A tube that guides a robot's gripper line lies along the top of the forearm, and this part joins the two. The forearm has four M8 threads in raised pads: two at 0 and two at 180 mm along the arm, each 44 mm either side of its centreline. The tube is 104 mm in diameter, and its axis runs 48 mm to the right of that line and 65 mm above the pads. Its two clamps stand at −136 and +244 mm, each with two M6 threads in its foot, 76 mm apart across the tube. Tube and fittings weigh about 5 kg, and the arm can shake them at 3 g. Under the pads' level only 9 mm are free above the forearm. At −80 mm, 85 mm either side of the centreline, the forearm has two plugged 36 mm windows through which the tension of its drive belts is gauged; both must stay within reach. The plate rides on the arm, so keep it light.

All the mounting faces lie in two parallel planes, so a flat plate does it: 5052 aluminium, 8 mm thick, laser cut and painted.

It is 434 mm long and 172 mm wide, enough to reach both clamps and the offset tube. The rear clamp overhangs the nearest pad screws by 136 mm. If the whole 5 kg hung there at 3 g, 150 N × 136 mm = 20 N m would put about 12 MPa into the plate at the screw holes.

The clamps are screwed from below through 7 mm holes. Their M6 heads are 6 mm high and fit in the 9 mm over the forearm. Four 9 mm holes take the M8 screws into the pads. The two on the right lie under the tube, which clears the plate by 5 mm, so the screws have button heads, 4.4 mm high, and go in before the tube. Between the pads a 120 × 64 mm window saves mass, and one rear corner is cut off at a slant.

With a straight right edge the plate would cover the whole of the right-hand belt window, and it can't be unscrewed until the tube is out; the left-hand window loses only 1 mm. So the right edge has a notch 46 mm long and 42 mm deep, centred at −80 mm. The tube still hangs over that window, nearly 40 mm above its middle, so the plug is drawn from the right and the gauge's probe goes in past the tube, leaning some 20° outward. The 130 mm of plate left beside the notch sees about 9 MPa under the same load.

The part in build123d (millimetres):

```python
"""Guide plate. x runs forward along the arm, and its zero lies 20 mm ahead of the rear pad screws, which are the brief's 0; y runs left from the forearm's centreline, z up from the pads."""

import math
from typing import NamedTuple
from build123d import *

CUT = Mode.SUBTRACT
X, Y, Z = Vector(1, 0, 0), Vector(0, 1, 0), Vector(0, 0, 1)
CLEAR = {3: 3.4, 4: 4.5, 5: 5.5, 6: 6.6, 8: 9, 10: 11, 12: 13.5, 16: 17.5, 20: 22}


class Holes(NamedTuple):
    """Like holes whose mouths lie in one plane; its z points out of the metal."""
    plane: Plane
    points: list
    d: float
    depth: float
    kind: str = "drill"  # drill, tap or ream
    through: bool = True
    sink: tuple = None  # counterbore: diameter, depth
    pitch: float = None  # of a fine thread
    run: float = None  # of the drill, where it goes on past the thread
    countersink: float = None  # diameter, at 90 degrees


def facing(way, x=0, y=0, z=0):
    """A plane through (x, y, z) that looks along way. Its own x is X, or Y where it looks along X."""
    return Plane((x, y, z), x_dir=Y if abs(Vector(way).X) > 0.999 else X, z_dir=way)


def tapped(plane, points, d, depth, through=False, pitch=None):
    return Holes(plane, points, d, depth, "tap", through, None, pitch)


ARM_PADS = 264
GUIDE_SCREWS = [(x, y) for x in (-20, 160) for y in (-44, 44)]
GUIDE_PLATE_T, GUIDE_Y, GUIDE_Z = 8, -48, 329
GUIDE_CLAMPS, GUIDE_CLAMP_WIDTH = (-156, 224), 30


def outline(points, plane=Plane.XY):
    """A face through the corners (u, v) or (u, v, radius)."""
    spans = []
    for before, here, after in zip(points[-1:] + points[:-1], points, points[1:] + points[:1]):
        tip, radius = Vector(*here[:2]), here[2] if len(here) > 2 else 0
        a, b = (Vector(*before[:2]) - tip).normalized(), (Vector(*after[:2]) - tip).normalized()
        half = math.radians(a.get_angle(b)) / 2
        spans.append([tip + a * (radius / math.tan(half)), tip + (a + b).normalized() * (radius / math.sin(half) - radius), tip + b * (radius / math.tan(half))] if radius else [tip])
    edges = []
    for span, following in zip(spans, spans[1:] + spans[:1]):
        if len(span) == 3:
            edges.append(Edge.make_three_point_arc(*span))
        if (following[0] - span[-1]).length > 1e-6:
            edges.append(Edge.make_line(span[-1], following[0]))
    return plane * Face(Wire(edges))


def flat_piece(edge, thickness, holes, window=None):
    """Sheet on z = 0; holes lists (points, diameter)."""
    with BuildPart() as piece:
        with BuildSketch():
            add(outline(edge))
            if window:
                add(outline(window), mode=CUT)
            for points, d in holes:
                with Locations(*points):
                    Circle(d / 2, mode=CUT)
        extrude(amount=thickness, dir=Z)
    return piece.part


GUIDE_FOOT = GUIDE_Z - ARM_PADS - GUIDE_PLATE_T
GUIDE_CLAMP_HOLES = {"foot": tapped(facing(-Y, 0, -GUIDE_FOOT, GUIDE_CLAMP_WIDTH / 2), [(-38, 0), (38, 0)], 6, 14), "jaw": Holes(facing(X, 26, 70, GUIDE_CLAMP_WIDTH / 2), [(0, 0)], CLEAR[6], 25),
                     "thread": tapped(facing(-X, -26, 70, GUIDE_CLAMP_WIDTH / 2), [(0, 0)], 6, 25, True)}

clamps = [(x, GUIDE_Y + u) for x in GUIDE_CLAMPS for u, _ in GUIDE_CLAMP_HOLES["foot"].points]
notch = [(-123, -104, 8), (-123, -62, 10), (-77, -62, 10), (-77, -104, 8)]  # over the right-hand belt window
edge = [(-178, -104, 8), *notch, (256, -104, 8), (256, 68, 8), (-112, 68, 8), (-178, 20, 8)]

result = flat_piece(edge, GUIDE_PLATE_T, [(GUIDE_SCREWS, CLEAR[8]), (clamps, 7)], [(10, -20, 10), (130, -20, 10), (130, 44, 10), (10, 44, 10)])
```
